A cabinet shelf needs stiffening from below. Two ribs go under each of five shelves, so 2000 a year.

The shelf is a 1 mm stainless sheet, 956 x 520 mm, with all edges folded down 20 mm; the long edges also have a 12 mm lip turned in. It rests on clips under its short edges, 955 mm apart. It carries 80 kg, spread out, and should sag less than 4 mm including the dip of the sheet itself.

The ribs run lengthwise, centred 95 mm either side of the shelf's middle. Rows of 18 mm vent holes, centred 145 mm from the middle, must stay open. Nothing may hang below the folded edges, because boxes slide in underneath. The ends must clear the 1 mm thick short edges.

Without ribs the folded shelf has a second moment of about 11,700 mm⁴ and sags 3.8 mm as a beam under 785 N. The sheet's own dip comes on top, so the 4 mm limit is in danger. Material far below the sheet helps most.

I use a hat section: a 30 mm web at the bottom, two legs, and 12 mm brims that spot weld to the sheet. It is 19 mm deep, which brings it level with the 20 mm edges and no lower. Two of them raise the second moment to about 33,000 mm⁴ and cut the beam sag to 1.35 mm. They also support the sheet along four lines.

Over its brims the rib is 54 mm wide, so it ends 122 mm from the shelf's middle. The vent holes begin at 136 mm.

The length is 952 mm, 1 mm short of the folded edge at each end. It is laser cut and bent from 1.0 mm 304 stainless, the same sheet as the shelf, so the two weld evenly.

CAD program (CadQuery, mm):

```python
"""Shelf rib."""

import cadquery as cq

SHEET = 1
BRIM = 12
SHELF_W = 956
SHELF_H = 20
HAT_W = 30

length = SHELF_W - 4 * SHEET
depth = SHELF_H - SHEET
outer = HAT_W / 2
inner = outer - SHEET
brim = outer + BRIM

# Section of folded sheet on its web, with the lips turned out
bar = (
    cq.Workplane("YZ")
    .workplane(offset=-length / 2)
    .polyline([
        (-outer, 0),
        (outer, 0),
        (outer, depth - SHEET),
        (brim, depth - SHEET),
        (brim, depth),
        (inner, depth),
        (inner, SHEET),
        (-inner, SHEET),
        (-inner, depth),
        (-brim, depth),
        (-brim, depth - SHEET),
        (-outer, depth - SHEET),
    ])
    .close()
    .extrude(length)
)

# Inside of the bends
bar = (
    bar.edges("|X")
    .filter(lambda e: SHEET / 2 < e.Center().z < depth - SHEET / 2)
    .filter(lambda e: abs(e.Center().y) < outer + SHEET)
    .fillet(SHEET)
)

# Outside of the bends
bar = (
    bar.edges("|X and (<Z or >Z)")
    .filter(lambda e: abs(e.Center().y) < outer + SHEET)
    .fillet(2 * SHEET)
)

result = bar
```
